Between a rigid plastic cup and its push-on lid, this part seals against air and gives the lid its hold. Datum: the top of the cup's rim.

- Cup: the rim is 94.5 mm inside. Its outer lip is 99.2 mm across and 1.5 mm high; below it the wall is 98 mm across and 1.8 mm thick, leaning inward by 2°.
- Lid: flat underside, to rest 1.7 mm above the datum. Skirt 5.5 mm deep, 102.4 mm bore, flared at its mouth.
- Skirt and rim diameters each vary by ±0.25 mm.
- One gloved hand opens and shuts the lid, 30 N at most, while the seal stays on the cup.
- Suction in the cup reaches 30 kPa and presses the lid down.
- Touches watery samples; 4 to 40 °C; gamma sterilised; no glue.
- 50,000 a year, fitted by hand.

The two diameters vary by more than a stiff seal can absorb, so the seal has to bend. Silicone of Shore A 70 does this, and it can be stripped off a mould core despite undercuts.

A channel takes the rim and hooks under its lip. Both legs pinch the wall by 0.15 mm, which holds the ring without glue. The channel's mouth flares to go on by hand.

The shoulder runs out in a short lip sloping at 50°, 0.42 mm thick at the root and 0.21 mm at the tip. It stands 0.25 mm beyond the skirt's bore and folds down as the lid slides on. The ring's body is 101.2 mm across at most, which at nominal size leaves about 0.6 mm a side for the folded lip.

On top, a land 1.4 mm wide and 0.2 mm high stops the lid and seals once suction presses on it. The hand force sets the lip's thickness: with 0.5 mm at the root and 0.25 mm at the tip, it may reach 40 N in tight fits by estimate, which would miss the 30 N limit by 10 N. The lip's bending stiffness goes with the cube of its thickness, so at 0.42 mm and 0.21 mm the 40 N falls to about 24 N.

The part in build123d (millimetres):

```python
"""Rim ring."""

from math import cos, radians, sin, tan
from build123d import *

EASE = 0.05  # the draft of a short wall, in mm
LEAD_IN = 0.5
FUNNEL_H, FUNNEL_WALL, FUNNEL_TAPER = 86.8, 1.8, tan(radians(2))
KNEE_R = 46.3
KNEE_H = 8
LIP_OUT, LIP_H, LIP_RAMP, RIM_EDGE = 0.55, 1.5, 0.5, 0.3  # catch of the rim ring, and the edges that lead the ring on
RING_R, RING_BORE_R, RING_TOP, RING_DROP = 50.6, 46.3, 1.5, 2.8
RING_SHOULDER, RING_FOOT = 1.2, 0.6  # radii of its outer edges
RING_PINCH, RING_MOUTH_H = 0.15, 0.8  # both legs pinch the funnel's wall, which so sets the ring's diameter
STOP_R, STOP_W, STOP_H = 48.4, 1.4, 0.2  # land over the funnel's rim: the lid stops on it, and suction seals it there
SEAL_DROP, SEAL_SLOPE = 1.8, 50  # the shoulder runs out in a short lip, which folds down in the lid's skirt
SEAL_ROOT_R, SEAL_ROOT_T, SEAL_TIP_T = 50.4, 0.42, 0.21  # leaves room for the folded lip in the tightest skirt, and is thin enough to fold by hand there
SEAL_FOLD = 0.25  # how far the lip stands beyond the skirt's bore; it seals and holds the lid from 0.02 to 0.48
LID_R = 52.5
SKIRT_WALL = 1.3
RIM_R = KNEE_R + (FUNNEL_H - KNEE_H) * FUNNEL_TAPER
LIP_R = RIM_R + LIP_OUT
SKIRT_BORE_R = LID_R - SKIRT_WALL
RIM = [(LIP_R - EASE, -LIP_H), (LIP_R, -LIP_RAMP), (LIP_R - RIM_EDGE, 0), (RIM_R - FUNNEL_WALL, 0, RIM_EDGE)]


def half_section(*corners):
    """A section to revolve about Z. A corner is (r, z) or (r, z, fillet radius)."""
    with BuildSketch(Plane.XZ) as section:
        Polygon(*[corner[:2] for corner in corners], align=None)
        for r, z, radius in (corner for corner in corners if len(corner) == 3):
            fillet(section.vertices().sort_by_distance((r, z, 0))[0], radius)
    return section.sketch


def wall_r(z):
    """Outside radius of the funnel's cup."""
    return KNEE_R + (z - KNEE_H) * FUNNEL_TAPER


pinch_z, slope = RING_MOUTH_H - RING_DROP, radians(SEAL_SLOPE)
crest_r, crest_z = SKIRT_BORE_R - EASE / 2 + SEAL_FOLD, RING_TOP - SEAL_DROP
root_z = crest_z + (crest_r - SEAL_ROOT_R) * tan(slope) - SEAL_ROOT_T / cos(slope)
leg, hook = wall_r(FUNNEL_H + pinch_z) - FUNNEL_WALL + RING_PINCH, wall_r(FUNNEL_H + pinch_z) - RING_PINCH
seal = [(SEAL_ROOT_R, root_z, 0.15), (crest_r - SEAL_TIP_T * sin(slope), crest_z - SEAL_TIP_T * cos(slope)),
        (crest_r, crest_z), (crest_r - SEAL_DROP / tan(slope), RING_TOP, RING_SHOULDER)]
stop = [(STOP_R + STOP_W / 2 + STOP_H, RING_TOP), (STOP_R + STOP_W / 2, RING_TOP + STOP_H),
        (STOP_R - STOP_W / 2, RING_TOP + STOP_H), (STOP_R - STOP_W / 2 - STOP_H, RING_TOP)]
with BuildPart() as ring:
    # A rounded bead with the lid's seal; its channel has a flared mouth, and hooks under the funnel's lip
    revolve(half_section((RING_BORE_R, -RING_DROP), (leg - LEAD_IN, -RING_DROP), (leg, pinch_z), *RIM[::-1], (hook, -LIP_H), (hook, pinch_z),
                         (hook + LEAD_IN + EASE, -RING_DROP), (RING_R, -RING_DROP, RING_FOOT), *seal, *stop,
                         (RING_BORE_R, RING_TOP, 1)), Axis.Z)

result = ring.part
```
